Coolant must stay out of the joint between a motor's connector box and the plate below it (IP65). Sizes in mm from the joint's centre, x forwards, y across.
- Box foot: 71 square, open below from x = −21.5 to 29 and y = −21.5 to 21.5.
- Plate: opening 50 along x by 44 along y, corner radius 6.5, for the leads.
- Four M5 screws at x = ±31, y = ±31 pull the joint together; their holes in the foot are 5.5.
- Sunk screw heads in the plate, in pockets 10 across at x = ±21, y = ±39.25.
- The joint closes to 0.8.
- Oil and coolant, 2,000 a year.

Nitrile stands oil and coolant, and sheet of 1 mm closing to 0.8 mm is squeezed by 20%. A steel-rule die cuts the whole outline at a stroke.

The corners are cut away round the four screws, so the screws stand outside the seal. No screw hole then has to be tight. The cut-outs begin 28.25 mm from the centre lines and are rounded at 2.75 mm, the radius of the screw holes.

Between the corners the gasket runs out to the full 71 mm of the foot. The narrowest band pressed between both faces is 6.5 mm, in front, where the box opens furthest. At the sides the pockets for the sunk heads reach 1.25 mm under the edge, with over 12 mm of sealing width inside them. The opening follows the plate's.

The model, in OpenSCAD:

```openscad
// Foot gasket.

$fn = 96;

base_l = 71;
base_opening = [50, 44];
base_opening_r = 6.5;
box_hole = 5.5;
gasket_t = 1;
foot_pitch = 62;

eps = 0.01;

notch = (foot_pitch - box_hole) / 2;  // the foot gasket is cut back round the screws
notch_r = box_hole / 2;
corner_r = 1;

module rounded_rectangle(size, r) {
    offset(r = r)
        square([size[0] - 2 * r, size[1] - 2 * r], center = true);
}

module outline() {
    // outer corners
    offset(r = corner_r) offset(delta = -corner_r)
        // inner corners, round the screws
        offset(r = -notch_r) offset(delta = notch_r)
            union() {
                square([base_l, 2 * notch], center = true);
                square([2 * notch, base_l], center = true);
            }
}

module gasket() {
    difference() {
        linear_extrude(height = gasket_t)
            outline();
        translate([0, 0, -eps])
            linear_extrude(height = gasket_t + 2 * eps)
                rounded_rectangle(base_opening, base_opening_r);
    }
}

gasket();
```
